On top of a shop kiosk, shoppers should see a tidy box and not the mobile router and the gift cartons kept there. The part forms the walls round a floor plate 380 × 320 mm with 25 mm corners, which is screwed to the roof and joined to the walls. The router is 130 × 85 × 30 mm, lies on the floor and needs a free path upward for its signal. Cartons stand up to 250 mm tall. The router's 6 mm cable enters through a 16 mm bush in the left wall, 20 mm above the floor and 110 mm behind the middle. Two people lift the box on and off by hand from its sides. The kiosk's total height leaves 300 mm here, of which the floor plate under the walls takes 1.5 mm. Dry indoor air; one for each of 12 kiosks a year.

The signal decides the shape: a closed steel box would screen the router, so there are four walls and no lid. At 298.5 mm they hide a 250 mm carton from anyone standing below.

The walls are one strip of 1.5 mm DC01, cut flat by laser with all its openings, rolled at the four corners to 25 mm outside, and welded in a single seam at the rear, where nobody looks. The rounded corners follow the floor plate and stiffen the free upper edge.

Each side wall has a slot 106 × 22 mm, wide enough for four fingers. It sits 230 mm up, well above the middle, so the box hangs steadily in the hands. The walls weigh about 4.7 kg. Every cut edge is broken 0.3 mm by hand before painting, because fingers carry the box on the edges of the slots. Paint covers the dressed seam.

The model, in build123d:

```python
"""Roof box. One strip, rolled at the four corners and welded at the rear."""

from build123d import *

SHEET = 1.5
BEND = 1.5
ROOF_BOX = (380, 320, 300)
ROOF_BOX_CORNER = 25
HAND_SLOT = (106, 22, 230)
SMALL_HOLE = 16


def outline(points, plane=Plane.XY):
    """A face through points (u, v); a third number rounds that corner."""
    face = Face(Wire.make_polygon([Vector(p[0], p[1]) for p in points]))
    for p in points:
        if len(p) > 2 and p[2]:
            face = face.fillet_2d(p[2], [face.vertices().sort_by_distance((p[0], p[1], 0))[0]])
    return plane * (face if face.normal_at().Z > 0 else -face)


def oblong(u0, u1, v0, v1, radius=0, plane=Plane.XY):
    return outline([(u0, v0, radius), (u1, v0, radius), (u1, v1, radius), (u0, v1, radius)], plane)


def across_x(x):
    """Sketch plane for (y, z), looking along +x."""
    return Plane.YZ.offset(x)


def folded(points, plane, length, thick=SHEET, radius=BEND, mode=Mode.ADD):
    """Sheet along a line of points (u, v), lying to its left, drawn out along the plane's normal. A third number is that bend's outer radius."""
    line = [Vector(p[0], p[1]) for p in points]
    lefts = [(b - a).normalized().rotate(Axis.Z, 90) for a, b in zip(line, line[1:])]
    near, far = [], []
    for p, here, before, after in zip(points, line, lefts[:1] + lefts, lefts + lefts[-1:]):
        turn, outer = before.cross(after).Z, p[2] if len(p) > 2 else radius + thick
        radii = (0, 0) if abs(turn) < 1e-6 else (outer, outer - thick) if turn > 0 else (outer - thick, outer)
        across = here + (before + after) * (thick / (1 + before.dot(after)))
        near.append((here.X, here.Y, radii[0]))
        far.append((across.X, across.Y, radii[1]))
    extrude(outline(near + far[::-1], plane), length, dir=plane.z_dir, mode=mode)


def pierce(plane, spots, diameter, reach=8):
    """Holes through a wall that lies within reach of the plane."""
    with Locations(*[plane.location * Pos(*spot) for spot in spots]):
        Cylinder(diameter / 2, 2 * reach, mode=Mode.SUBTRACT)


def cut_out(face, reach=8):
    extrude(face, reach, both=True, mode=Mode.SUBTRACT)


(wide, deep, high), (long, tall, level), r = ROOF_BOX, HAND_SLOT, ROOF_BOX_CORNER
with BuildPart() as box:
    folded([(-0.1, deep / 2), (-wide / 2, deep / 2, r), (-wide / 2, -deep / 2, r), (wide / 2, -deep / 2, r), (wide / 2, deep / 2, r), (0.1, deep / 2)], Plane.XY, high - SHEET)
    cut_out(oblong(14 - long / 2, 14 + long / 2, level - tall / 2, level + tall / 2, 3, across_x(0)), wide)
    pierce(across_x(-wide / 2), [(110, 20)], SMALL_HOLE)

result = box.part
```
